Each of the two trip solenoids in a small breaker needs a path for its magnetic flux round the outside of its coil, which makes 200,000 a year. The plunger's axis lies 5.6 mm from the plastic wall that the solenoid stands on and at least 4.15 mm from an insulating screen opposite, in a space at least 14.1 mm long and 8.1 mm wide; the coil former is 11.8 mm long, with a fixed core 4.8 mm in diameter at its front end. A 4.2 mm armature slides 2.2 mm through the rear end, its plastic striker of up to 1.45 mm passes out at the front, and a return spring of 2.2 mm outside and 1.8 mm inside diameter needs a seat round the striker there; in a 3,000 A fault armature and core attract each other with about 16 N (1.7 T over 13.9 mm²), which the rear end must bear.

The flux has to return from the armature to the core outside the coil. A U of 1 mm low-carbon steel, 8 mm wide, does this in one blanked and bent piece, zinc plated against rust. Its legs stand 11.9 mm apart, 0.1 mm more than the former.

The rear hole is 4.7 mm, which leaves 0.25 mm round the armature: a short gap for the flux, but no rubbing. The front hole is 1.6 mm. It passes the striker, and its rim still catches the spring.

The rear leg rises 3.7 mm past the axis, at least 0.45 mm short of the screen, and its corners are rounded at 3.7 mm, which follows the hole with at least 1.35 mm of metal. The front leg rises 2.5 mm.

The core's pull, passed on by the former, bends the rear leg: 16 N x 5.1 mm / (8 x 1² / 6 mm³) = 61 MPa, well below the steel's yield of at least 140 MPa. The armature's blow on the front leg is to be tested.

The model, in OpenSCAD:

```openscad
// Yoke.

$fn = 96;

STRIP_T = 1;
SOLENOID_UP = 5.6;
YOKE_L = 13.9;
YOKE_W = 8;
YOKE_R = 0.5;
YOKE_LEGS = [2.5, 3.7];
ARMATURE_D = 4.2;
STRIKER_D = 1.4;

eps = 0.01;

// A rod along x.
module rod(d, x0, x1) {
    translate([x0, 0, 0])
        rotate([90, 0, 90])
            cylinder(d = d, h = x1 - x0);
}

module rounded(low, high, radius) {
    offset(r = radius)
        offset(delta = -radius)
            translate(low)
                square(high - low);
}

// The section of a strip that is bent into a U with two unequal legs.
module bent(thickness, radius) {
    top = max(YOKE_LEGS) + 2 * (radius + thickness);
    difference() {
        rounded([0, -SOLENOID_UP], [YOKE_L, top], radius + thickness);
        rounded([thickness, thickness - SOLENOID_UP],
                [YOKE_L - thickness, top], radius);

        // Leg ends
        translate([-eps, YOKE_LEGS[1]])
            square([YOKE_L + 2 * eps, top]);
        translate([-eps, YOKE_LEGS[0]])
            square([YOKE_L / 2, top]);
    }
}

// Rounds the two corners at the end of the long leg.
module leg_corners(radius) {
    translate([YOKE_L - STRIP_T - eps, 0, 0])
        rotate([90, 0, 90])
            linear_extrude(STRIP_T + 2 * eps)
                for (side = [0, 1])
                    mirror([0, side, 0])
                        translate([YOKE_LEGS[1] - radius, YOKE_W / 2 - radius])
                            difference() {
                                square(radius + eps);
                                circle(radius);
                            }
}

difference() {
    linear_extrude(YOKE_W, center = true)
        bent(STRIP_T, YOKE_R);
    leg_corners(YOKE_LEGS[1]);
    rod(STRIKER_D + 0.2, -eps, STRIP_T + eps);
    rod(ARMATURE_D + 0.5, YOKE_L - STRIP_T - eps, YOKE_L + eps);
}
```
